The front bearing of a servo motor, 25 × 52 × 15 mm, must stay in its seat when the shaft is pushed inward with 220 N. Take the bearing's rear face as datum: its outer ring stands 0.2 mm proud of the cast hub round it, and the hub has four M4 threads on a 63 mm circle, at 45 degrees to the motor's sides. The inner ring, 33.6 mm across its rim, and a 32 mm shaft collar turn in the middle and must run free. The housing bore is 90 mm, and the winding begins 9.7 mm behind the datum; fastener heads must stay at least 3 mm from it. The space is dry, and warm in service. 3,000 a year.

A flat plate is enough here, so it is laser-cut from 4 mm C45 and zinc plated; at 3,000 a year that saves a press tool.

The bore is 45 mm. It laps the bearing's outer ring by 3.5 mm all round and clears the turning rim by 5.7 mm. The outside is a 62 mm square with 10 mm corners, because only the corners have to reach the threads: four 4.5 mm holes on the 63 mm circle. The corners stay well inside the housing bore.

The thrust is 55 N at each screw, so stiffness matters more than strength. The bearing ring stands 0.2 mm proud of the hub, so the flat plate meets the ring first and clamps it there. With 2.2 mm button heads, 3.5 mm remains to the winding.

CAD program (FreeCAD, mm):

```python
"""Bearing retainer."""

import FreeCAD as App
import Part
from FreeCAD import Vector
from math import cos, radians, sin

CLEAR = {3: 3.4, 4: 4.5}
RETAINER_PCD = 63
RETAINER_T = 4
RETAINER_SIDE = 62
RETAINER_R = 10
RETAINER_BORE = 45


def polar(r, angle):
    """The point at radius r, so many degrees from the top."""
    return -r * sin(radians(angle)), r * cos(radians(angle))


def circle_of(pcd, count, first=0):
    return [polar(pcd / 2, first + k * 360 / count) for k in range(count)]


RETAINER_SCREWS = circle_of(RETAINER_PCD, 4, 45)

plate = Part.makeBox(RETAINER_SIDE, RETAINER_SIDE, RETAINER_T,
                     Vector(-RETAINER_SIDE / 2, -RETAINER_SIDE / 2, 0))
corners = [e for e in plate.Edges if abs(e.CenterOfMass.z - RETAINER_T / 2) < 1e-6]
plate = plate.makeFillet(RETAINER_R, corners)

holes = [Part.makeCylinder(RETAINER_BORE / 2, RETAINER_T)]
for x, y in RETAINER_SCREWS:
    holes.append(Part.makeCylinder(CLEAR[4] / 2, RETAINER_T, Vector(x, y, 0)))

result = plate.cut(holes)
Part.show(result)
```
